Users push a rubber vacuum hose of 12.7 mm bore onto this connector at the front of a freeze dryer, with about 60 N, and pull it off again. On its axis, measured from the rear face of the 2 mm front panel, it sits in a D hole 20.6 mm across with the flat 8.7 mm above the axis, an M16 × 1.5 nut 8 mm high bears on the panel's front, and a 12.7 mm vacuum pipe with a 10.3 mm bore arrives from behind, ending 47 mm back. The fascia's surface is about 39 mm forward with a 36 mm opening for hose and fingers, and a silicone cap of 13.2 mm bore, with a 10 mm hole in its face, protects the end when no pump is attached; water vapour and 70% ethanol pass through under full vacuum, and 200 are required annually.

The hose has to seal by its own stretch, so the connector ends in a barb. It rises from 12 to 14 mm over 7 mm, which widens the hose by 10% and also holds the cap. Behind it the neck is sunk to 12.7 mm, the hose's own bore, so the rubber closes in behind the barb and resists coming off. The tip stands 56 mm ahead of the panel's rear face, about 17 mm outside the fascia.

The 30 mm body behind the panel takes the pull when the hose comes off, and the nut takes the push. A spigot with a flat fits the D hole and stops the connector turning while the nut is tightened. It is 1.8 mm long, so the nut clamps the panel and not the spigot.

A 10 mm bore runs right through, close to the pipe's own, and leaves 1.35 mm of wall at the neck. The pipe enters a 12.8 mm socket, 10 mm deep, and is welded there. 316 stainless bar suits weld and vapour, and turning suits a round part at this volume.

The model, in CadQuery:

```python
"""Pump connector: z = 0 is the front panel's rear face, z runs forward and y up.

PANEL_FRONT, PANEL_BACK and STUB_END are counted from the front edge of the cabinet's cover, negative toward the user.
"""

import cadquery as cq

THICK = 2
PANEL_FRONT = -3
PANEL_BACK = PANEL_FRONT + THICK
STUB_END = -57
HALF_INCH = (12.7, 1.2, 26)
PLAY, SOCKET = 0.1, 10
BODY_D = 30
BODY_L = 57
KEY_H = 1.8
PUMP_KEY = (20, 8.5)
RELIEF_W = 3
RELIEF_UNDER = 2.2
NUT_M = 16
NUT_L = 14
STUB_BORE = 10
STUB_Z = PANEL_BACK - STUB_END
BARB_D, BARB_TIP, BARB_L, BARB_LAND = 14, 12, 7, 2  # for 1/2 inch hose


def revolved(*profile):
    """A solid of revolution from (diameter, z) points."""
    return (
        cq.Workplane("XZ")
        .polyline([(d / 2, z) for d, z in profile])
        .close()
        .revolve(360, (0, 0), (0, 1))
    )


def body_outline(key):
    """The spigot, and the body behind the panel."""
    return [(key[0], KEY_H), (key[0], 0), (BODY_D - 1, 0), (BODY_D, -0.5), (BODY_D, 0.5 - BODY_L), (BODY_D - 1, -BODY_L)]


def key_flat(key):
    return (
        cq.Workplane("XY")
        .center(0, key[1] + BODY_D / 2)
        .rect(BODY_D, BODY_D)
        .extrude(KEY_H)
    )


def pipe_socket(bore):
    return [(HALF_INCH[0] + PLAY, -BODY_L), (HALF_INCH[0] + PLAY, SOCKET - BODY_L), (bore, SOCKET - BODY_L)]


def barb_outline():
    """The barb, and the hose seat from its land down to the nut thread."""
    land_end = STUB_Z - BARB_L - BARB_LAND
    return [
        (BARB_TIP, STUB_Z),
        (BARB_D, STUB_Z - BARB_L),
        (BARB_D, land_end),
        (HALF_INCH[0], land_end),
        (HALF_INCH[0], NUT_L),
    ]


def connector_thread():
    """The nut thread, with its relief groove at the foot."""
    root = NUT_M - RELIEF_UNDER
    return [
        (BARB_D, NUT_L),
        (NUT_M, NUT_L - 1),
        (NUT_M, KEY_H + RELIEF_W),
        (root, KEY_H + RELIEF_W),
        (root, KEY_H),
    ]


connector = revolved(
    (STUB_BORE, STUB_Z),
    *barb_outline(),
    *connector_thread(),
    *body_outline(PUMP_KEY),
    *pipe_socket(STUB_BORE),
).cut(key_flat(PUMP_KEY))

result = connector
```
